This is the backbone of a spear launcher that tilts under water, in salt water; 100 are needed a year. From the tilt axis, in mm aft/up, it holds two 13 mm press-in bushes at 0/0 with their flanges 25 mm apart; a drive bolt, M4 in a 6 mm spacer, at -306/-5; a muzzle block that butts on its front end at -392, with a 21.6 x 36.6 mm spigot and an M4 bolt at -378/5; a breech that butts at 154, with a spigot 21.6 mm wide and an M4 bolt at 146/-4.5; and a spear track at 27 up, held from below by M3 screws at -345, -160 and 25. A release lever 10.6 mm wide stands up through the top aft of 138, a latch 4 mm wide dips through it aft of 134 as it opens, drawn bands squeeze the rail lengthwise with 250 N up to 31 mm above its middle, and a jammed drive pushes its bolt with 300 N.

Both ends take spigots and the middle takes cross bolts, so I want a hollow section: box of 25 x 40 x 1.5 mm in aluminium 6061-T6, sawn to 546 mm, then drilled and milled. Its 22 x 37 mm inside gives the spigots 0.2 mm of play on each side.

The bands bend it with at most 250 x 31 = 7.8 N m, only a few MPa, and the spear's track stays straight. The jammed drive is worse: at most 300 x 306 = 92 N m at the pivot, about 54 MPa across the bush holes.

Thin walls dislike being clamped. The spigots back them at the end bolts. At the drive bolt one wall has a 6.2 mm hole for the spacer, which bears on the far wall and carries the clamp.

The track's screws go in from inside, through 7 mm holes in the floor that pass head and driver. A 12 mm slot in the roof, open to the rear, clears the lever and the latch. Anodising protects the rail.

The model, in CadQuery:

```python
"""Rail."""

import cadquery as cq

CLEAR = {3: 3.4, 4: 4.5, 5: 5.5, 8: 8.5}  # clearance holes
RAIL_W, RAIL_H, RAIL_WALL, RAIL_TOP, RAIL_FRONT, RAIL_REAR = 25, 40, 1.5, 27, -392, 154
RAIL_MID = RAIL_TOP - RAIL_H / 2
ACCESS_D, RAIL_SLOT, RAIL_SLOT_Y = 7, 12, 128  # holes in the rail's floor for the driver; the way of latch and release lever through its roof
BUSH_D = 13
CROSS_BOLT = (-306, -5)
MUZZLE_BOLT = (-378, 5)
BREECH_BOLT = (146, -4.5)
SPACER_HOLE = 6.2
TRACK_SCREWS = (-345, -160, 25)

rear = cq.Workplane("XZ", origin=(0, RAIL_REAR, RAIL_MID))
middle = cq.Workplane("XY", origin=(0, 0, RAIL_MID))
screws = [(0, y) for y in TRACK_SCREWS]

rail = (
    rear.rect(RAIL_W, RAIL_H)
    .extrude(RAIL_REAR - RAIL_FRONT)
    .edges("|Y")
    .fillet(RAIL_WALL)
    .cut(rear.rect(RAIL_W - 2 * RAIL_WALL, RAIL_H - 2 * RAIL_WALL).extrude(RAIL_REAR - RAIL_FRONT))
    .cut(cq.Workplane("YZ").circle(BUSH_D / 2).extrude(RAIL_W, both=True))
    .cut(
        cq.Workplane("YZ")
        .pushPoints([CROSS_BOLT, MUZZLE_BOLT, BREECH_BOLT])
        .circle(CLEAR[4] / 2)
        .extrude(RAIL_W, both=True)
    )
    .cut(
        cq.Workplane("YZ", origin=(RAIL_W / 2, 0, 0))
        .pushPoints([CROSS_BOLT])
        .circle(SPACER_HOLE / 2)
        .extrude(RAIL_WALL, both=True)
    )
    .cut(middle.pushPoints(screws).circle(CLEAR[3] / 2).extrude(RAIL_H))
    .cut(middle.pushPoints(screws).circle(ACCESS_D / 2).extrude(-RAIL_H))
    .cut(
        cq.Workplane("XY", origin=(0, RAIL_REAR, RAIL_TOP))
        .slot2D(2 * (RAIL_REAR - RAIL_SLOT_Y), RAIL_SLOT, 90)
        .extrude(-RAIL_WALL)
    )
)

result = rail
```
